Two posts, one at the front and one at the rear, hold a circuit-board tray above a robot's battery box. The tray with its board weighs about 60 g.

Datum: the floor plate's top face, on the post's vertical centreline; depth is measured from the box wall's outer face.
- Wall: 31 mm high, with one 4.2 mm hole 5.5 mm up.
- Tray flange: its outer face lies 3 mm behind the wall's face, with an M4 thread 45 mm up.
- A rail stands 4 mm in front of the wall, up to 14.5 mm high. The post and its M4 pan head (2.6 mm) must fit in that gap.
- Foam pads begin 6 mm to each side of the centreline, from 4.4 mm up.
- The wall has room for only one bolt, yet the post may not swing round it.

20 a year.

The 4 mm gap decides the thickness. A 1 mm strip and a 2.6 mm screw head leave 0.4 mm to the rail. DC01 steel, laser-cut, bent and nickel-plated, is stiff enough for half of 60 g.

One bolt alone would let the post turn, so its lower end widens into a foot 30 mm across and 4 mm high that stands on the floor plate. To swing, the post would have to press one end of the foot into the plate. At 4 mm high, the foot also passes under the foam pads.

Above the foot the strip is 10 mm wide. It runs straight past the top of the wall, then steps 3 mm inward in a 20° joggle, and so lies flat on the tray's flange. The top hole comes out 45 mm up. Five 4.2 mm holes follow the strip at 10 mm pitch; the first and last are used.

The model, in build123d:

```python
"""Post. Its wide foot stands on the floor plate, so that it can't turn about its one screw in the wall.

The origin is the lowest hole's centre, 5.5 mm above the floor plate, on the face away from the wall.
x runs up the post and z inward: the wall's outer face is at z = 1. The _Z constants are heights above the ground,
and DECK_Z is the floor plate's top.
"""

from math import cos, radians, sin
from build123d import *

CRADLE_Z = 22.5
ANGLE_T = 1.5
PLATE_T = 3
PLATE_Z = CRADLE_Z + ANGLE_T
DECK_Z = PLATE_Z + PLATE_T
STRIP_W, STRIP_T, STRIP_R, PITCH, STRIP_HOLE = 10, 1, 0.5, 10, 4.2
POST = dict(holes=5, flat=27.5, offset=3, angle=20)
POST_Z = 32.5
POST_FOOT_W, POST_FOOT_H, POST_DROP = 30, 4, POST_Z - DECK_Z


def knees_passed(s, flat, offset, angle, **_):
    """How much of each of a joggle's two bends lies before s: 0, 1, or a half for a hole on the bend."""
    return [0.5 if abs(s - knee) < STRIP_R else float(s > knee) for knee in (flat, flat + offset / sin(radians(angle)))]


def on_strip(s, holes, flat, offset, angle):
    """(x, z, slope) of a joggled strip's middle plane, s along it from the first hole."""
    climbed = min(max(s - flat, 0), offset / sin(radians(angle)))
    up, down = knees_passed(s, flat, offset, angle)
    return s - climbed * (1 - cos(radians(angle))), STRIP_T / 2 + climbed * sin(radians(angle)), angle * (up - down)


def joggled_strip(holes, flat, offset, angle):
    sizes = (holes, flat, offset, angle)
    start, end = -STRIP_W / 2, (holes - 1) * PITCH + STRIP_W / 2
    path = [on_strip(s, *sizes)[:2] for s in (start, flat, flat + offset / sin(radians(angle)), end)]
    with BuildPart() as strip:
        with BuildSketch(Plane.XZ):
            with BuildLine():
                FilletPolyline(path, radius=STRIP_R + STRIP_T / 2)
            trace(line_width=STRIP_T)
        extrude(amount=STRIP_W / 2, both=True)
        with BuildSketch(), Locations(((start + path[-1][0]) / 2, 0)):
            SlotOverall(path[-1][0] - start, STRIP_W)
        extrude(amount=offset + STRIP_T, mode=Mode.INTERSECT)
        with Locations(*[Location((x, 0, z), (0, -slope, 0)) for x, z, slope in (on_strip(k * PITCH, *sizes) for k in range(holes))]):
            Cylinder(STRIP_HOLE / 2, 4 * STRIP_T, mode=Mode.SUBTRACT)
    return strip.part


strip = joggled_strip(**POST)
with BuildPart() as post:
    add(strip)
    with BuildSketch():
        with Locations((-POST_DROP, 0)):
            Rectangle(POST_FOOT_H, POST_FOOT_W, align=(Align.MIN, Align.CENTER))
            Rectangle(POST_DROP, STRIP_W, align=(Align.MIN, Align.CENTER))
        Circle(STRIP_HOLE / 2, mode=Mode.SUBTRACT)
    extrude(amount=STRIP_T)

result = post.part
```
